The top of a small air valve needs closing. Your part holds down the valve's spring, guides the stem and limits its lift. The valve body's top face is the datum.

The body is an aluminium neck of 20 mm diameter with an M14 × 1 thread, 8.5 mm deep. Through the middle slides a brass stem of 7.85 mm diameter. A 9.2 mm shoulder on it rests 13 mm below the datum and must be stopped after 6 mm of lift. The spring, 12 mm outside and 9.6 mm inside, pushes up with 31 to 38 N and needs its seat at that same 7 mm depth. Above, the stem's spanner flats begin 4.5 mm over the datum and must stay reachable.

This chamber is vented, so there is no pressure to seal. 6,000 a year.

One turned piece does all three jobs. Its M14 × 1 stud reaches 7 mm into the body, and the flat end is both spring seat and lift stop. With the thread's chamfer that face is still 12.5 mm across, enough for the 12 mm spring. The 8 mm bore is smaller than the stem's 9.2 mm shoulder, which therefore lands on it.

The bore runs the full 11 mm and guides the stem with 0.15 mm of clearance. Brass suits this light sliding and cuts cleanly.

The head is a 17 mm hexagon, taken straight from the bar. It is 4 mm high, so the stem's flats stay clear above it. A relief beside the shoulder lets the hexagon seat fully on the body. No seal is needed.

The part in CadQuery (millimetres):

```python
"""Valve plug."""

from math import cos, radians, tan
import cadquery as cq

PLUG_THREAD = (14, 1)
RELIEF = 1.5
VALVE_BORE = 8
PLUG_AF = 17
PLUG_HEX = 4
PLUG_IN = 7


def hexagon(af, height):
    """A hexagon with its corners turned off at 30 degrees; its flats face y."""
    face, wide = af - 0.1, 1.2 * af
    deep = (wide - face) / 2 * tan(radians(30))
    envelope = (
        cq.Workplane("XZ")
        .polyline([
            (0, 0),
            (face / 2, 0),
            (wide / 2, deep),
            (wide / 2, height - deep),
            (face / 2, height),
            (0, height),
        ])
        .close()
        .revolve(360, (0, 0), (0, 1))
    )
    return cq.Workplane("XY").polygon(6, af / cos(radians(30))).extrude(height).intersect(envelope)


def stud(thread, length):
    """A male thread with a relief at its shoulder."""
    d, pitch = thread
    relief = cq.Workplane("XY").circle(d / 2 - 0.75 * pitch).extrude(-RELIEF)
    return (
        cq.Workplane("XY", origin=(0, 0, -length))
        .circle(d / 2)
        .extrude(length - RELIEF)
        .faces("|Z")
        .edges()
        .chamfer(0.75 * pitch)
        .union(relief)
    )


result = (
    hexagon(PLUG_AF, PLUG_HEX)
    .union(stud(PLUG_THREAD, PLUG_IN))
    .faces(">Z")
    .workplane(origin=(0, 0, 0))
    .hole(VALVE_BORE)  # guides the stem
)
```
